A robot arm has to stand on a slotted test bed whose slots don't match its foot. This part joins the two. 300 a year.

Datum: centre of the face that carries the foot.
- The foot is 310 mm square, with a Ø268 opening in its middle. Its underside must be 65 mm above the bed.
- Foot bolts: four M16 × 40 on a 250 mm square, entering from above; 23 mm of each reaches below the foot.
- Two Ø10 × 30 dowels at (90, 140) and (-90, -140) locate the foot. They stay in this part, standing 15 mm proud.
- Bed slots run in y, 140 mm apart, and take M16 slot nuts. Nothing may stand above the foot's face except the dowels.
- When the arm hits a stop, the foot passes on up to 2.3 kN m, tilting or twisting.
- Workshop air with coolant mist. It is lifted by two people.

The height is given, so the choice is between a solid block and something built up. A solid 6061-T6 plate, 310 × 310 × 65, weighs 17 kg; steel would weigh nearly 50, too much for two people. It needs only milling, drilling, tapping and reaming.

The foot's rim lies over the bed bolts, so their heads go into counterbores 20 deep, which leaves a 16 mm M16 head 4 mm below the face. I put them at (±70, ±121): on the slots, and clear of the foot bolts at ±125. With the narrower 140 mm spacing, 2.3 kN m pulls 2,300 / 0.14 / 2 = 8.2 kN on each bolt, which is light for M16. Twisting asks more, since only friction holds it: at 140 mm from the middle and a coefficient of 0.15, each bolt must clamp with 2,300 / 4 / 0.14 / 0.15 = 27 kN. Tighten the bed bolts to 110 N m, which gives some 40 kN and presses 200 MPa under the head. The usual 200 N m for class 8.8 would press 400 MPa and dent the 6061-T6.

The foot's threads are 28 deep, so the 23 mm of screw never bottoms, and 23 mm is 1.4 diameters of grip in aluminium. The dowel holes are reamed 0.02 under size, 16 deep, to hold the pins by a press fit. Corners are rounded to R20 and the outer edges get a 0.5 chamfer for the hands that lift it.

CAD program (FreeCAD, mm):

```python
"""Adapter plate. The origin is the centre of the face on the bed, with z up; the brief's datum, on the foot's face, is at z = 65."""

import FreeCAD as App
import Part
from FreeCAD import Vector

PLATE_T = 65
TIGHT = 0.02
EDGE = 0.5  # chamfer on the machined edges that a hand meets
FOOT = 310
PLATE_R = 20
FOOT_BOLTS = 250
FOOT_DOWEL_D = 10
PITCH, CLEARANCE_D, HEAD_D = 2, 18, 24  # M16


def turn(profile):
    """Revolves a section of (diameter, height) corners about z."""
    points = [Vector(d / 2, 0, z) for d, z in profile]
    face = Part.Face(Part.makePolygon(points + points[:1]))
    return face.revolve(Vector(0, 0, 0), Vector(0, 0, 1), 360)


def grid(width, height, x=0, y=0):
    return [(x + i * width / 2, y + j * height / 2) for i, j in ((1, 1), (-1, 1), (-1, -1), (1, -1))]


def tapped(d, pitch, depth):
    """A thread is drawn at its major diameter, over a drilled hole three pitches deeper."""
    core, deep = d - pitch, depth + 3 * pitch
    return turn([(0, 0.5), (d, 0.5), (d, -depth), (core, -depth), (core, -deep), (0, -deep - 0.3 * core)])


def reamed(d, depth):
    core, deep = round(d) - 0.2, depth + 1
    return turn([(0, 0.5), (d, 0.5), (d, -depth), (core, -depth), (core, -deep), (0, -deep - 0.3 * core)])


def cleared(d, depth, head_d, head):
    """Clearance hole, with a counterbore for a cap head."""
    return turn([(0, 0.5), (head_d, 0.5), (head_d, -head), (d, -head), (d, -depth), (0, -depth - 0.3 * d)])


def drill(body, *groups):
    """Cuts each tool at its spots in the top face."""
    return body.cut([tool.translated(Vector(x, y, PLATE_T)) for tool, spots in groups for x, y in spots])


FOOT_SPOTS, DOWEL_SPOTS = grid(FOOT_BOLTS, FOOT_BOLTS), [(90, 140), (-90, -140)]
PLATE_BOLTS = tapped(16, PITCH, 28), FOOT_SPOTS
PLATE_DOWELS = reamed(FOOT_DOWEL_D - TIGHT, 16), DOWEL_SPOTS
PLATE_BED_BOLTS = cleared(CLEARANCE_D, PLATE_T + 1, HEAD_D + 1, 20), grid(140, 242)  # to the bed's slot nuts

plate = Part.makeBox(FOOT, FOOT, PLATE_T, Vector(-FOOT / 2, -FOOT / 2, 0))
corners = [e for e in plate.Edges if abs(e.CenterOfMass.z - PLATE_T / 2) < 1]
plate = plate.makeFillet(PLATE_R, corners)
rims = [e for e in plate.Edges if abs(e.CenterOfMass.z - PLATE_T / 2) > 1]
plate = plate.makeChamfer(EDGE, rims)
plate = drill(plate, PLATE_BOLTS, PLATE_DOWELS, PLATE_BED_BOLTS)

result = plate
Part.show(result)
```
